Where a grabber arm's rails end, one part must close them and pass their load to the hinge structure behind.

Datum: the middle rail's axis.
- In front: three 60 mm tubes, at 0 and ±425 mm in height. The outer two are one connected loop.
- Also in front: the edge of a 6 mm web, 76 mm inward of the axes, over the full height between the outer rails.
- Behind: a doubler from 75 mm above to 87 mm below, with a vented hollow behind it; a 60 mm square stub centred 413 mm below; and lever plates between them, from 85 mm inward to 45 mm outward.
- The bale pushes the outer rails outward with about 4.1 kN each, and the middle one with up to 5.2 kN. The web takes the rails' twist.
- All tubes are closed by welding before an oven-cured coat.
- Two for each of 600 grabbers a year.

The top rail is the hard case: nothing supports the plate behind it until the doubler, 350 mm lower. Its 4.1 kN bends the plate edgewise by 1.44 kN m. At 130 mm wide and 10 mm thick that is 51 MPa in S355, so a flat laser-cut plate is enough.

The width comes from the seams. The inner edge is 85 mm from the rails' axes, 6 mm past the web's face, and the outer edge 45 mm, which leaves 15 mm beside each tube for its fillet. The foot ends 7 mm below the bottom rail.

At the top the plate is rounded at 44 mm about the rail and slopes down at 33° toward the bale, so no corner stands out beside the top rail.

Two 10 mm holes vent the hollows: one in the middle rail and one in the bottom rail, which also serves the rest of the loop.

CAD program (OpenSCAD, mm):

```openscad
// Root plate.

$fn = 96;

PLATE_T = 10;
VENT_D = 10;  // vents and drains of the welded hollows
RAIL_PITCH = 425;
// the root plate's edges, from the rails' axes
ROOT_IN = 85;
ROOT_OUT = 45;
ROOT_FOOT = 37;
ROOT_SLOPE = 33;

top = RAIL_PITCH + ROOT_OUT;
foot = -RAIL_PITCH - ROOT_FOOT;
peak = -ROOT_OUT * tan(ROOT_SLOPE / 2);
shoulder = top - (ROOT_IN + peak) * tan(ROOT_SLOPE);
cap_r = ROOT_OUT - 1;
foot_r = 20;

module outline() {
    hull() {
        // caps the top rail
        for (x = [peak + cap_r * tan(ROOT_SLOPE / 2), ROOT_OUT - cap_r])
            translate([x, top - cap_r]) circle(r = cap_r, $fn = 360);

        // sharp corner at the low end of the slope
        translate([-ROOT_IN, 0]) square([ROOT_IN, shoulder]);

        for (x = [-ROOT_IN + foot_r, ROOT_OUT - foot_r])
            translate([x, foot + foot_r]) circle(r = foot_r);
    }
}

module plate() {
    linear_extrude(height = PLATE_T, center = true)
        difference() {
            outline();
            for (y = [0, -RAIL_PITCH])
                translate([0, y]) circle(d = VENT_D);
        }
}

plate();
```
